- Joins a robot's tilting wrist body to its one bearing and its ring gear, and holds the bearings of a second shaft inside itself.
- Datum: the wrist's centre; distances count outward along the tilt axis.
- Tilting body, aluminium: face at 64 mm, with a 68 mm bore.
- Lip seal: runs on 100 mm, between 66 and 71.
- Crossed roller bearing: 70 × 100 × 13 mm, starting at 75. The ring gear must clamp its inner ring.
- Ring gear: seats at 88, centred on a 46 mm bore.
- Inner shaft: two taper roller bearings, 42 mm outside and 15 wide, the backs of their cups at 67 and 73, facing each other.
- Load: 210 N m peak about the axis; about 250 N in any direction, up to 170 mm beside the bearing and 370 mm from the axis.
- Runs in grease. 120 a year.

Three bearing seats and a seal's running surface have to share one axis, so this is a single turned piece of C45 with the seats ground in line. Two cup seats lie inside, with a 6 mm shoulder of 36 mm bore between them. The roller bearing's seat and the seal's running surface lie outside.

The end face stands at 87.9 mm, 0.1 mm behind the bearing ring, so the ring gear clamps the ring before it meets the hub. Ten M5 threads for the gear lie on a 56 mm circle, midway between cup seat and bearing seat, with 4.5 mm of steel on each side.

The flange takes twelve M4 screws into the body, on an 88 mm circle. Their heads sink into 8 mm recesses, which leaves 2 mm under the seal's surface. At 210 N m each screw has to hold 210 / 0.044 / 12 = 400 N by friction.

The model, in CadQuery:

```python
"""J5 hub."""

import math
import cadquery as cq


def polar(radius, angle, about=(0, 0)):
    return about[0] + radius * math.cos(math.radians(angle)), about[1] + radius * math.sin(math.radians(angle))


def ring(diameter, count, start=0, about=(0, 0)):
    return [polar(diameter / 2, start + k * 360 / count, about) for k in range(count)]


LEAD = 0.5
PITCH = {2.5: 0.45, 3: 0.5, 4: 0.7, 5: 0.8, 6: 1, 8: 1.25, 10: 1.5, 12: 1.75, 16: 2, 13.16: 1.337}
TAP_DRILL = {2.5: 2.05, 3: 2.5, 4: 3.3, 5: 4.2, 6: 5, 8: 6.8, 10: 8.5, 12: 10.2, 16: 14, 13.16: 11.8}
CLEAR = {2.5: 2.9, 3: 3.4, 4: 4.5, 5: 5.5, 6: 6.6, 8: 9, 10: 11, 12: 13.5, 16: 18}
TIGHT, SNUG, SLIP = 0.02, 0.01, 0.04  # interference of the cups in their seats, and of the roller bearing on its seat; clearance of a pilot
NIP = 0.1  # a clamped bearing ring stands so much proud of its seat
TAPER, TAPER_ABUTMENT = (20, 42, 15), 36  # taper roller bearing 32004 X, and the bore of the shoulder behind its cup
BEVEL_TAPERS_AT = (67, 73)
ROLLER_BEARING = (70, 100, 13)
WRIST_SEAL = (100, 110, 5)
TILT_SIDE = 64
TILT_PILOT = 68
J5_HUB_BACK, J5_BEARING_AT, J5_HUB_END, J5_HUB_FLANGE, J5_RING_PILOT = BEVEL_TAPERS_AT[0] - TAPER[2], 75, 88, 71.5, (46, 2)
J5_HUB_HOLES = ring(88, 12, 15)
J5_RING_HOLES = ring(56, 10)


def corners(profile):
    """The corners (radius, z) of a turned profile that is given as (diameter, z) or (diameter, z, chamfer)."""
    points, out = [cq.Vector(p[0] / 2, p[1]) for p in profile], []
    for k, (given, point) in enumerate(zip(profile, points)):
        near = (points[k - 1], points[(k + 1) % len(points)])
        out += [point + (other - point).normalized() * given[2] for other in near] if len(given) > 2 else [point]
    return [(round(p.x, 4), round(p.y, 4)) for p in out]


def turned(profile):
    """A turned profile revolved about the z axis."""
    return cq.Workplane("XZ").polyline(corners(profile)).close().revolve(360, (0, 0, 0), (0, 1, 0))


def drill_point(d):
    return d / 2 * math.tan(math.radians(20))


def tapped_hole(size, depth):
    """The cutter of a blind tapped hole, its mouth at the origin."""
    core, deep = TAP_DRILL[size], depth + 3 * PITCH[size]
    return turned([(0, 0), (size, 0), (size, -depth), (core, -depth), (core, -deep), (0, -deep - drill_point(core))]).val()


J5_HUB_NOSE = J5_HUB_END + J5_RING_PILOT[1]
CUP_SEAT, ROLLER_SEAT = TAPER[1] - TIGHT, ROLLER_BEARING[0] + SNUG
J5_HUB = [(CUP_SEAT, J5_HUB_BACK, LEAD), (TILT_PILOT - SLIP, J5_HUB_BACK, LEAD), (TILT_PILOT - SLIP, TILT_SIDE), (WRIST_SEAL[0], TILT_SIDE, LEAD), (WRIST_SEAL[0], J5_HUB_FLANGE, LEAD),
          (78, J5_HUB_FLANGE), (78, J5_BEARING_AT), (ROLLER_SEAT, J5_BEARING_AT), (ROLLER_SEAT, J5_HUB_END - NIP, LEAD), (J5_RING_PILOT[0] - SLIP, J5_HUB_END - NIP),
          (J5_RING_PILOT[0] - SLIP, J5_HUB_NOSE, 0.3), (CUP_SEAT, J5_HUB_NOSE, LEAD), (CUP_SEAT, BEVEL_TAPERS_AT[1]), (TAPER_ABUTMENT, BEVEL_TAPERS_AT[1]),
          (TAPER_ABUTMENT, BEVEL_TAPERS_AT[0]), (CUP_SEAT, BEVEL_TAPERS_AT[0])]
J5_HUB_SEAT = J5_HUB_FLANGE - 4

ring_tap = tapped_hole(5, 12)

hub = (
    turned(J5_HUB)
    .copyWorkplane(cq.Workplane("XY", origin=(0, 0, J5_HUB_FLANGE)))
    .pushPoints(J5_HUB_HOLES)
    .cboreHole(CLEAR[4], 8, J5_HUB_FLANGE - J5_HUB_SEAT, J5_HUB_FLANGE - TILT_SIDE)
    .copyWorkplane(cq.Workplane("XY", origin=(0, 0, J5_HUB_END - NIP)))
    .pushPoints(J5_RING_HOLES)
    .cutEach(lambda loc: ring_tap.moved(loc), True)
)

result = hub
```
